- Closes the electronics bay in a robot's cast frame and carries what is inside, so that all of it comes out in one piece. IP67, dusty.
- Datum: the middle of the opening, which is 290 x 116 mm in a flat pad of 330 x 156.
- M6 threads in the pad at (±156, ±69) and (0, ±69). A foam gasket lies between; it pushes back with about 1.5 N per mm of edge. Steel washers round the screws, 12 mm across and 1.6 thick, set its gap.
- Inside: two circuit boards and a battery pack, held at ten M4 points. The cables' screens are earthed to the frame through a board's screws, and so through the cover.
- Four push buttons behind it at x = 124, y = ±11 and ±33, worked from outside through rubber boots that snap into 10 mm holes.
- A guard is fixed on for good round the buttons.
- 600 a year.

Stud welding leaves the cover tight, where screws would need ten seals, and steel studs need a steel sheet. DC01 sheet welds cleanly and is powder coated after the studs and the guard are on. The studs' threads are masked, and so is a spot of 14 mm round each screw hole on the inside, since a washer can sit 0.5 mm off centre: there bare steel lies on the washers and earths the screens.

The gasket decides the thickness. Between screws 156 mm apart, a strip 40 mm wide in 3 mm sheet bows by 1.5 x 156⁴ / (384 x 210,000 x 90) = 0.12 mm. In 1 mm sheet it would be 27 times that, over 3 mm, and the foam would lose touch.

The outline is the pad's, 330 x 156 mm, with corners of 10 mm. Six holes of 6.6 mm take the screws and four of 10 mm the boots. All are cut with the outline on the laser; the cover stays flat and needs no bend.

The model, in build123d:

```python
"""Board cover."""

import math
from build123d import *

PITCH = {3: 0.5, 4: 0.7, 5: 0.8, 6: 1, 8: 1.25, 10: 1.5, 12: 1.75, 16: 2, 20: 2.5, 24: 3, 36: 2}
TAP_RUNOUT = 4  # pitches of drilled hole under a blind thread
COUNTERSINK = 18.4


def four(x, y, about=(0, 0)):
    return [(about[0] + i * x, about[1] + j * y) for i, j in ((1, 1), (-1, 1), (-1, -1), (1, -1))]


BOARD_COVER = (330, 156)
BAY_SHEET = 3
BRAKE_AT = (106, 0)
BUTTONS = [(18, y) for y in (-33, -11, 11, 33)]


def moved(spots, by):
    return [(x + by[0], y + by[1]) for x, y in spots]


BOARD_SCREWS = four(156, 69) + [(0, 69), (0, -69)]


def outline(corners):
    """A face through corners (x, y) or (x, y, radius)."""
    with BuildSketch(mode=Mode.PRIVATE) as sketch:
        points = [c[:2] for c in corners]
        turn = sum(a[0] * b[1] - a[1] * b[0] for a, b in zip(points, points[1:] + points[:1]))
        Polygon(*(points if turn > 0 else points[::-1]), align=None)
        for x, y, radius in (c for c in corners if len(c) > 2 and c[2]):
            fillet(sketch.vertices().sort_by_distance((x, y, 0))[0], radius)
    return sketch.face()


def panel(size, radius, at=(0, 0)):
    return outline([(x, y, radius) for x, y in four(size[0] / 2, size[1] / 2, at)])


def drill(rows):
    """Cuts rows of Holes. A blind thread stands on its tapping hole."""
    for plane, spots, d, depth, kind in rows:
        core = (d - PITCH[d]) / 2 if kind == "tap" else d / 2
        floor = depth + TAP_RUNOUT * PITCH[d] if kind == "tap" else depth
        point = core / math.tan(math.radians(59)) if kind in ("tap", "blind", "ream blind") and d < 26 else 0
        mouth = [(COUNTERSINK / 2, 0), (d / 2, (d - COUNTERSINK) / 2)] if kind == "countersunk" else [(d / 2, 0)]
        corners = [(0, 0), *mouth, (d / 2, -depth), *([(core, -depth), (core, -floor)] if kind == "tap" else []), (0, -floor - point)]
        tool = Solid.revolve(Plane.XZ * outline(corners), 360, Axis.Z)
        with Locations(*(plane * Pos(x, y) for x, y in spots)):
            add(tool, mode=Mode.SUBTRACT)


face = panel(BOARD_COVER, 10)
thick = BAY_SHEET
cut = [(6.6, BOARD_SCREWS), (10, moved(BUTTONS, BRAKE_AT))]
rows = ()
z = 0

with BuildPart() as piece:
    with BuildSketch(Plane.XY.offset(z)):
        add(face)
        for d, spots in cut:
            with Locations(*spots):
                Circle(d / 2, mode=Mode.SUBTRACT)
    extrude(amount=thick)
    drill(rows)

result = piece.part
```
